Left wing panel for a 680 g drone; 10,000 a year, flown dry. Datum: x from the centre line, y aft from the root's leading edge, z up from the chord line; mm.

- Lift: 6.7 N with its twin at 15 m/s; 13 N alone in a pull-up. Room to x 425.
- Pod seat: x 40, y −8 to 114, then via (36, 136) to (26.5, 176).
- Root fitting: y 24 to 113, 20 deep; its board, y 53 to 95, 17.2 deep with its headers.
- Spar sleeve: 7 diameter, y 47, z 2, to x 182.
- Aileron: x 92 to 326, ±20°, hinge through (209, 107, −3.4), swept 6.2° forward; 2 mm rod 15 ahead.
- Servo: 21.3 x 11.5 x 20.6, shaft 45 ahead of the hinge.
- Nacelle: x 127; screws x 112 and 142, y 20.
- Tip lens: beyond x 357, to y 79.
- Leads: root to nacelle, servo and tip.

The panel tapers from a 170 chord to 103 at x 365. Two give 8.9 dm², a lift coefficient of 0.54 at 15 m/s. A section 11.5 % thick is about 15 deep at the servo, which buries the 11.5 case.

Solid EPP foam suits this: without the aileron it holds less than 0.44 L, so it weighs under 20 g at 45 g/L, and it springs back after knocks. It is steam-moulded in one piece.

The sleeve, rod, servo and leads all enter from below, so the lower mould half forms every groove and pocket without slides. The sleeve's groove runs to x 183 and spreads the bending into the foam over 140 mm.

At the root the foam thins into a tongue between the fitting's flanges. Along the aileron the rear face leans 12°, half of the V that lets the surface rise. The trailing edge is 2.4 thick, the least that the beads fill.

The part in CadQuery (millimetres):

```python
"""Left wing."""

import math
import cadquery as cq

DRAFT = 1  # plastics
FOAM_DRAFT = 2
SHUT_DRAFT = 4  # where a mould's halves shut on each other
GATE_RELIEF, GATE_RELIEF_WIDE = 0.8, 5  # room in the foam for the vestige of a moulding's gate
GLUE = 0.1  # bond line
ROOT_X, TIP_X = 40, 365
ROOT_CHORD = 170
LEAD_SWEEP, TRAIL_SWEEP = 5.5, -6.2
WING_ABOVE, WING_BELOW = 0.073, 0.042
TRAILING_EDGE = 2.4
TIP_RAKE = 3
WING_TIP = ((12, 0, 0, 1), (8, 1, 0, 0.93), (5, 3, 1, 0.8), (2.5, 7, 4, 0.6), (1, 11, 10, 0.42), (0.3, 15, 18, 0.25))
POST_D = 4
ROOT_NOTCH = 18  # in the foam, for the connector's board
ROOT_PLAN = ((ROOT_X, -8), (ROOT_X, 114), (36, 136), (26.5, 176))
SPAR_Y = 47
SPAR_Z = 2
SPAR_LENGTH = 360
SLEEVE_D = 7
PLUG_Y = 74
FITTING_PLAN = ((0, -50), (8, -49.8), (20, -40), (20, 31), (12, 38.7), (0, 39))
FITTING_WALL = 1.5
ROOT_BOARD = (11, 42)
AILERON_X, HORN_X, HORN_Y = (92, 326), 209, 107  # the hinge line at the horn
AILERON_SEAT = -3.4
HINGE_GAP = 1
HINGE_BEVEL = 12
FILM, FILM_WIDE = 0.05, 8
FILM_LEG = 2.5
FILM_GROOVE = 1
Z_BEND = 4
AILERON_ROD = 45
SERVO_SIZE = (11.5, 21.3, 20.6)
SERVO_LUG_Z = -6
ARM_Z = 2.2
SERVO_SEAT = -5.4
STIFFENER_D, STIFFENER_AHEAD, STIFFENER_X, STIFFENER_Z = 2, 15, (-140, 125), -2.4
LEAD_GROOVE_Y, LEAD_GROOVE_Z, NOTCH_END, NOTCH_HALF = 82, -0.5, 26, 7
WELL_PLAN = ((10, -16.5), (34, -16.5), (46, -8), (46, 11), (34, 16.5), (10, 16.5))  # from the connector
FILM_PLAN = ((61, 53), (112, 53), (116, 48), (138, 48), (138, 87), (84, 87), (76, 95), (61, 95))
WELL_ROOF, SERVO_SLIT, LIGHT_SLIT = 6.2, 2, 1.2
LENS_PLAN, LIGHT_AT = ((357, 20), (357, 70), (360, 77), (372, 81), (372, 20)), (52, 1.2)
TILT_X, TILT_AHEAD, TILT_ABOVE = 127, 37, 6
SADDLE_SCREWS = ((-15, 57), (15, 57))
NACELLE = cq.Location((TILT_X, -TILT_AHEAD, TILT_ABOVE))  # in the wing
AILERON_HINGE = cq.Location((HORN_X, HORN_Y, AILERON_SEAT), (0, 0, 1), TRAIL_SWEEP)  # in the wing, on the hinge film's seat
WING_FLAT = cq.Location((0, 0, -8.2), (1, 0, 0), 1.3) * cq.Location((0, 0, 0), (0, 1, 0), -0.4)  # in the wing, the seat of a thin film that covers the leads
SERVO_Z = SERVO_SEAT + SERVO_SIZE[0] / 2 - AILERON_SEAT  # aileron servo's shaft, from the hinge
SERVO_Y = -math.sqrt(AILERON_ROD**2 - SERVO_Z**2)


def tan(degrees):
    return math.tan(math.radians(degrees))


def polygon(points):
    """A closed outline through corner points."""
    return cq.Workplane("XY").polyline(list(points)).close()


def rectangle(u0, u1, v0, v1):
    return polygon([(u0, v0), (u1, v0), (u1, v1), (u0, v1)])


def at_x(x):
    """Seat with y and z, facing +x."""
    return cq.Location(cq.Plane((x, 0, 0), (0, 1, 0), (1, 0, 0)))


def at_z(z):
    return cq.Location((0, 0, z))


def prism(outline, height, seat=at_z(0), draft=0):
    """An outline extruded from its seat, with sharp corners, wider by the draft at its far end."""
    if draft:
        near = outline.val()
        far = near.offset2D(abs(height) * tan(draft), "intersection")[0].moved(at_z(height))
        solid = cq.Solid.makeLoft([near, far], True)
    else:
        solid = outline.extrude(height).val()
    return cq.Workplane(obj=solid.moved(seat))


def through(outline, reach, draft, seat=at_z(0)):
    """An outline extruded both ways from its seat, wider by the draft at both ends."""
    return prism(outline, reach, seat, draft).union(prism(outline, -reach, seat, draft))


def aerofoil(plane, lead, trail, above, below, edge=TRAILING_EDGE, grow=0):
    """A section with the NACA four-digit thickness form and a blunt trailing edge, moved outward by grow; a shrunk one has its nose and tail cut off."""
    chord = trail - lead

    def point(u, high):
        s = u * u
        form = 2.969 * u - 1.26 * s - 3.516 * s**2 + 2.843 * s**3 - 1.036 * s**4
        return cq.Vector(lead + chord * s, high * form + math.copysign(edge / 2, high) * s**3, 0)

    sides, stations = [], (0, 0.06, 0.14, 0.25, 0.4, 0.55, 0.7, 0.85, 1) if grow >= 0 else (0.25, 0.4, 0.55, 0.7, 0.88)
    for high in (above, -below):
        ways = [(point(u + 1e-4, high) - point(u - 1e-4, high)) * (1 / 2e-4) for u in stations]
        outward = [cq.Vector(-w.y, w.x, 0).normalized() * math.copysign(1, high) for w in ways]
        points = [point(u, high) + n * grow for u, n in zip(stations, outward)]
        sides.append(cq.Edge.makeSpline(points, tangents=[ways[0], ways[-1]], parameters=list(stations), scale=False))
    edges = [*sides]
    if grow < 0:
        edges.append(cq.Edge.makeLine(sides[0].startPoint(), sides[1].startPoint()))
    edges.append(cq.Edge.makeLine(sides[0].endPoint(), sides[1].endPoint()))
    return cq.Wire.assembleEdges(edges).moved(cq.Location(plane))


def wing_lead(x):
    return (x - ROOT_X) * tan(LEAD_SWEEP)


def wing_trail(x):
    return ROOT_CHORD + (x - ROOT_X) * tan(TRAIL_SWEEP)


def wing_section(x, grow=0, nose=0, tail=0, full=1, rake=0):
    lead, chord = wing_lead(x), wing_trail(x) - wing_lead(x)
    plane = cq.Plane((x, lead, 0), (-tan(rake), 1, 0), (1, tan(rake), 0))
    return aerofoil(plane, nose, chord - tail, WING_ABOVE * chord * full, WING_BELOW * chord * full, TRAILING_EDGE * math.sqrt(full), grow)


def wing_panel(x0, x1, grow, grow_outboard):
    """The straight part of the left wing between two stations."""
    return cq.Workplane(obj=cq.Solid.makeLoft([wing_section(x0, grow), wing_section(x1, grow_outboard)], True))


def wing_skin():
    tip = [wing_section(TIP_X + 1 - inward, 0, nose, tail, full, TIP_RAKE) for inward, nose, tail, full in WING_TIP]
    straight = cq.Solid.makeLoft([wing_section(ROOT_X - 16), tip[0]], True)
    return cq.Workplane(obj=straight).union(cq.Workplane(obj=cq.Solid.makeLoft(tip)))


def strip(a, b, wide):
    """A straight groove's outline from a to b."""
    a, b = cq.Vector(*a, 0), cq.Vector(*b, 0)
    side = (b - a).normalized().cross(cq.Vector(0, 0, wide / 2))
    return polygon([p.toTuple()[:2] for p in (a - side, b - side, b + side, a + side)])


def rod_groove(d, y, z, seat, length, lean=FOAM_DRAFT):
    """A groove that takes a rod from below."""
    foot = d / 2 + 12 * tan(lean)
    return (
        cq.Workplane(cq.Plane(seat))
        .center(y, z)
        .moveTo(-d / 2, 0)
        .threePointArc((0, d / 2), (d / 2, 0))
        .lineTo(foot, -12)
        .lineTo(-foot, -12)
        .close()
        .extrude(length)
    )


def root_tenon(grow=0):
    """The thinned foam between the root fitting's flanges."""
    return wing_panel(ROOT_X + FITTING_WALL - grow, ROOT_X + 22, grow - 1.55, grow - 0.65)


def surface_space(hinge, x0, x1):
    """Behind a hinge line from x0 to x1: the cut-out in the fixed part."""
    edge = -HINGE_GAP / 2
    return (
        cq.Workplane(cq.Plane(hinge * at_x(0)))
        .polyline([(edge, -5), (edge, 0.5), (edge - 15 * tan(HINGE_BEVEL), 15.5), (70, 15.5), (70, -5)])
        .close()
        .extrude(180, both=True)
        .intersect(prism(rectangle(x0, x1, 40, 200), 22, at_z(-6), FOAM_DRAFT))
    )


def hinge_groove(hinge, half):
    """For the hinge film's edge, in the fixed part."""
    near = FILM_WIDE / 2 - FILM
    return prism(rectangle(2.5 - half, half - 2.5, -near - FILM_GROOVE, -near), -FILM_LEG - 3, hinge * at_z(FILM_LEG + 0.2), 0.6)


AILERON_HALF = (AILERON_X[1] - AILERON_X[0]) / 2
SERVO_BAY = AILERON_HINGE * cq.Location((Z_BEND / 2, 0, 0))  # the servo's arm stands beside the pushrod, which points at the aileron's horn
SERVO_COVER = (-5, 27, SERVO_Y - 14, SERVO_Y + 23)
LIGHT_LEAD = ((228, LEAD_GROOVE_Y), (LENS_PLAN[0][0] + 1, LIGHT_AT[0]))


def film_seat():
    return polygon(FILM_PLAN).offset2D(0.5, "intersection")


def wing_pockets():
    """What the lower mould half forms in the left wing."""
    thick, length, high = SERVO_SIZE
    roof, y0 = SERVO_BAY * at_z(SERVO_Z + thick / 2), SERVO_Y - thick / 2
    space = rod_groove(SLEEVE_D + 2 * GLUE, SPAR_Y, SPAR_Z, at_x(ROOT_X), SPAR_LENGTH / 2 + 3 - ROOT_X)
    space = space.union(rod_groove(STIFFENER_D + GLUE, -STIFFENER_AHEAD, STIFFENER_Z - AILERON_SEAT, AILERON_HINGE * at_x(STIFFENER_X[0] - 1), STIFFENER_X[1] - STIFFENER_X[0] + 2))
    # servo, its lugs, and room for its arm
    space = space.union(prism(rectangle(ARM_Z, ARM_Z + high + GLUE, y0 - GLUE, y0 + length + GLUE), -16, roof, FOAM_DRAFT))
    space = space.union(prism(rectangle(ARM_Z - SERVO_LUG_Z - 1.4, ARM_Z - SERVO_LUG_Z + 0.2, y0 + length / 2 - 16.3, y0 + length / 2 + 16.3), -16, roof, FOAM_DRAFT))
    space = space.union(prism(rectangle(-3, ARM_Z + 1, SERVO_Y - 7, SERVO_Y + 7), -16, roof * at_z(-1.5), FOAM_DRAFT))
    space = space.union(prism(rectangle(ARM_Z, ARM_Z + high + 5, y0 + length - 1, y0 + length + 9), -16, SERVO_BAY * at_z(SERVO_Z + 1), FOAM_DRAFT))
    front = PLUG_Y + FITTING_PLAN[0][1]
    space = space.union(prism(rectangle(ROOT_X - 1, ROOT_X + FITTING_WALL + 0.5, front - GATE_RELIEF, front), -12, at_z(SPAR_Z + GATE_RELIEF_WIDE / 2), SHUT_DRAFT))  # clears the root fitting's gate
    # grooves for the leads
    seat = at_z(LEAD_GROOVE_Z)
    leads = [
        (ROOT_X + 30, PLUG_Y - 6.5),
        (TILT_X - 12, PLUG_Y - 6.5),
        (TILT_X - 5.5, PLUG_Y - 13),
        (TILT_X - 5.5, NOTCH_END),
        (TILT_X + 5.5, NOTCH_END),
        (TILT_X + 5.5, PLUG_Y - 2),
        (TILT_X - 1, PLUG_Y + 4),
        (TILT_X - 1, LEAD_GROOVE_Y),
        (ROOT_X + 30, LEAD_GROOVE_Y),
    ]
    space = space.union(prism(polygon([(ROOT_X + u, PLUG_Y + v) for u, v in WELL_PLAN]), -16, at_z(WELL_ROOF), SHUT_DRAFT))
    space = space.union(prism(polygon(leads), -10, seat, FOAM_DRAFT))
    space = space.union(prism(strip((ROOT_X + 30, LEAD_GROOVE_Y), (LIGHT_LEAD[0][0] + 1, LEAD_GROOVE_Y), SERVO_SLIT), -10, seat, FOAM_DRAFT))
    space = space.union(prism(strip(*LIGHT_LEAD, LIGHT_SLIT), -10, at_z(LIGHT_AT[1] + 1), FOAM_DRAFT))
    return space.union(prism(rectangle(TILT_X - 6.5, TILT_X + 6.5, NOTCH_END - 3, NOTCH_END + 12), -14, at_z(4), SHUT_DRAFT))


wing = wing_skin()
wing = wing.cut(through(polygon([(10, -8), *[(x + GLUE, y) for x, y in ROOT_PLAN], (10, 176)]), 15, DRAFT))
# the root fitting's place
fitting = polygon([(ROOT_X + u + (0.2 if u else -5), PLUG_Y + v + math.copysign(0.2, v)) for u, v in FITTING_PLAN]).extrude(20, both=True)
wing = wing.cut(fitting.cut(root_tenon(-GLUE)))
wing = wing.cut(through(rectangle(ROOT_X, ROOT_X + ROOT_NOTCH, SPAR_Y + 3, PLUG_Y + ROOT_BOARD[1] / 2 + 1), 15, FOAM_DRAFT))
wing = wing.cut(through(rectangle(TILT_X - NOTCH_HALF, TILT_X + NOTCH_HALF, 0, NOTCH_END), 15, FOAM_DRAFT))
for x, y in SADDLE_SCREWS:
    wing = wing.cut(through(cq.Workplane("XY").circle((POST_D + 1.4) / 2), 15, DRAFT, NACELLE * cq.Location((x, y, -TILT_ABOVE))))
wing = wing.cut(through(polygon(LENS_PLAN), 8, DRAFT))
wing = wing.cut(surface_space(AILERON_HINGE, *AILERON_X))
wing = wing.cut(prism(rectangle(-AILERON_HALF + 1, AILERON_HALF - 1, -FILM_WIDE / 2 - FILM_GROOVE / 2, 0), -4, AILERON_HINGE))
wing = wing.cut(prism(rectangle(*SERVO_COVER), -3, SERVO_BAY * at_z(SERVO_SEAT - AILERON_SEAT)))
wing = wing.cut(prism(film_seat(), -2, WING_FLAT, FOAM_DRAFT))
wing = wing.cut(hinge_groove(AILERON_HINGE, AILERON_HALF))
wing = wing.cut(wing_pockets())

result = wing
```
